- Side panel of a delivery vehicle, below the cargo opening; 200 a year, left and right.
- Datum: the vehicle's middle along its length, and the road.
- Nose and tail shells begin at ±505 mm. The panel fills the flank from about 220 to 535 mm above the road.
- Tyres of 218 mm radius have their centres at ±385 mm, 218 mm up, and rise 30 mm. Their tread lies just inside the panel's outer face, with shoulders rounded off outside. The front pair steers by up to 29 degrees, about pins 120 mm inside that face.
- Sheet liners arch over the tyres, 256 to 258 mm in radius and centred 250 mm up. They reach to 16 mm from the panel's outer face.
- The cargo box's runners pass over the top edge at 405 to 445 mm from the middle, and its corner blocks at 467 to 483 mm, both as low as 532 mm up. Its lock cover passes within 157 mm of the middle, as low as 529 mm up. The box may come in up to 10 mm aside. Leave about 10 mm of air.
- Two 20 mm distance sensors look out at ±184 mm, 495 mm up.
- No screws may show outside. Three brackets, 40 mm wide, are bonded to the inside of the face and screwed to the frame from within: two at ±300 mm, 491 to 525 mm up, and one 80 mm off the middle, 236 to 270 mm up.
- Knocks, spray, -20 to 50 °C. No moulds for injection.

At this volume a vacuum-forming tool pays and an injection mould does not. I form 3 mm ABS into a shallow pan, 36 mm deep, whose turned-in rim stiffens the panel. Its sides have 3 degrees of draft, and the face runs into them with a 7 mm radius.

The panel is symmetrical about its middle, so one tool and one routing program make both sides.

It is 1,004 mm long, which leaves 3 mm to each shell, and reaches from 222 to 532 mm. A gap of 1 mm would be too small: from 20 to 50 °C each half of the ABS panel grows about 1.2 mm more than the steel frame (502 mm x 30 K x 78 millionths), and would press on the shells. The wheel arches have a 242 mm radius, centred 230 mm up. A risen tyre reaches 466 mm and the arch 472 mm. A full rim over the tread would have only 6 mm of air, and about 2 mm at full lock, so it is routed back to an 8 mm lip beside the tyre's rounded shoulder. The cut is 40 mm wide, so that the liner passes through the panel's end walls too, with 4 mm of air.

Notches in the top corners, for the cargo box's blocks alone, would not do: a low box's runners would scrape the top edge beside them, and its lock cover, 3 mm lower still, would strike the edge near the middle. So the top edge steps down to 519 mm, both from 385 mm outward and within 177 mm of the middle, rim and all. That leaves 13 mm of air under runners and blocks, and 10 mm under the cover. In between, the edge rises to 532 mm to cover the upper brackets, which reach 525 mm. Gentle ramps join the two heights, so that the sheet forms evenly. The sensor holes are routed in the same set-up. Paint protects the ABS from sunlight.

The model, in build123d:

```python
"""Skirt."""

import math
from build123d import *

SIDES = (1, -1)
TUNNEL = 505  # half length of the opening that takes the locker box
SKIRT_GAP = 3  # to each shell, as the ABS outgrows the steel frame in the heat
SKIN = 3  # wall of the formed shells
DRAFT = 3
SILL_Z = 222
WAIST_Z = 532
ARCH_R, ARCH_Z = 242, 230
SONAR_D = 20
SKIRT_SONAR = (184, 495)
AXLE_Y = 385
CUT = Mode.SUBTRACT
FAR = 1000


def tan(degrees):
    return math.tan(math.radians(degrees))


def polar(radius, degrees):
    return radius * math.cos(math.radians(degrees)), radius * math.sin(math.radians(degrees))


def line_of(corners, inset=0, closed=True):
    """Lines and arcs through corners (u, v, radius), moved to their left by inset."""
    spots, count, turns = [Vector(c[0], c[1]) for c in corners], len(corners), []
    for k, spot in enumerate(spots):
        come, go = (spot - spots[k - 1]).normalized(), (spots[(k + 1) % count] - spot).normalized()
        if not closed and k in (0, count - 1):
            come = go = go if k == 0 else come
        angle = math.atan2(come.cross(go).Z, come.dot(go))
        left = Vector(0, 0, 1).cross(come + go).normalized()
        spot += left * (inset / math.cos(angle / 2))
        radius = corners[k][2] - inset * math.copysign(1, angle) if corners[k][2:] and corners[k][2] else 0
        leg, bulge = radius * abs(math.tan(angle / 2)), math.copysign(radius / math.cos(angle / 2) - radius, angle)
        turns.append((spot - come * leg, spot + left * bulge, spot + go * leg) if radius > 0 else (spot,))
    edges = []
    for k, turn in enumerate(turns):
        if len(turn) == 3:
            edges.append(Edge.make_three_point_arc(*turn))
        if (closed or k < count - 1) and (turns[(k + 1) % count][0] - turn[-1]).length > 1e-6:
            edges.append(Edge.make_line(turn[-1], turns[(k + 1) % count][0]))
    return Wire(edges)


def outline(corners, inset=0):
    """The sketch inside corners that run anticlockwise."""
    return Face(line_of(corners, inset))


def both_sides(corners):
    """Corners of the +u half, followed by their mirror images."""
    return [*corners, *[(-c[0], *c[1:]) for c in reversed(corners) if c[0]]]


def rounds(d, plane, start, end, spots=((0, 0),), mode=Mode.ADD):
    """Round bosses at spots of the plane, from start to end along its normal."""
    circles = [plane.offset(start) * (Pos(*spot) * Face(Wire.make_circle(d / 2))) for spot in spots]
    extrude(circles, end - start, dir=plane.z_dir, mode=mode)


def holes(d, plane, spots=((0, 0),), start=-FAR, end=FAR):
    rounds(d, plane, start, end, spots, CUT)


SKIRT_DEPTH, ARCH_LIP, ARCH_RELIEF = 36, 8, 40  # over the tyres the return is routed back to a short lip
SKIRT_DIP_Z = 519  # top edge under the box's runners, corner blocks and lock cover
SKIRT_END = TUNNEL - SKIRT_GAP
SKIRT_EDGE = both_sides([(SKIRT_END, SILL_Z), (SKIRT_END, SKIRT_DIP_Z, 10), (375, SKIRT_DIP_Z, 40), (345, WAIST_Z, 40),
                         (217, WAIST_Z, 40), (187, SKIRT_DIP_Z, 40)])  # it rises between the dips to cover the upper brackets


def skirt_outline(inset):
    with BuildSketch() as sketch:
        add(outline(SKIRT_EDGE, inset))
        with Locations(*[(s * AXLE_Y, ARCH_Z) for s in SIDES]):
            Circle(ARCH_R + inset, mode=CUT)
        fillet(sketch.vertices().sort_by(Axis.Y)[:4], 10 - inset)  # the ends of both arches
    return sketch.face()


def skirt_body(inset, below=0):
    """Drawn lying on its rim: x along the robot, y up its side, z outward."""
    with BuildPart() as body:
        loft([Pos(0, 0, z) * skirt_outline(inset + z * tan(DRAFT)) for z in (-below, SKIRT_DEPTH - inset)], ruled=True)
        fillet(body.edges().group_by(Axis.Z)[-1], 7 - inset)
    return body.part


def arch_relief(side):
    middle = ARCH_R - 2 + ARCH_RELIEF / 2
    with BuildSketch() as relief:
        SlotArc(Edge.make_three_point_arc(*[(side * (AXLE_Y - u), ARCH_Z + v) for u, v in (polar(middle, angle) for angle in (12, 70, 126))]), ARCH_RELIEF)
    return relief.face()


with BuildPart() as skirt:
    add(skirt_body(0))
    add(skirt_body(SKIN, 5), mode=CUT)
    extrude([arch_relief(side) for side in SIDES], SKIRT_DEPTH - ARCH_LIP, dir=(0, 0, 1), mode=CUT)
    holes(SONAR_D, Plane.XY, [(s * SKIRT_SONAR[0], SKIRT_SONAR[1]) for s in SIDES])

result = skirt.part
```
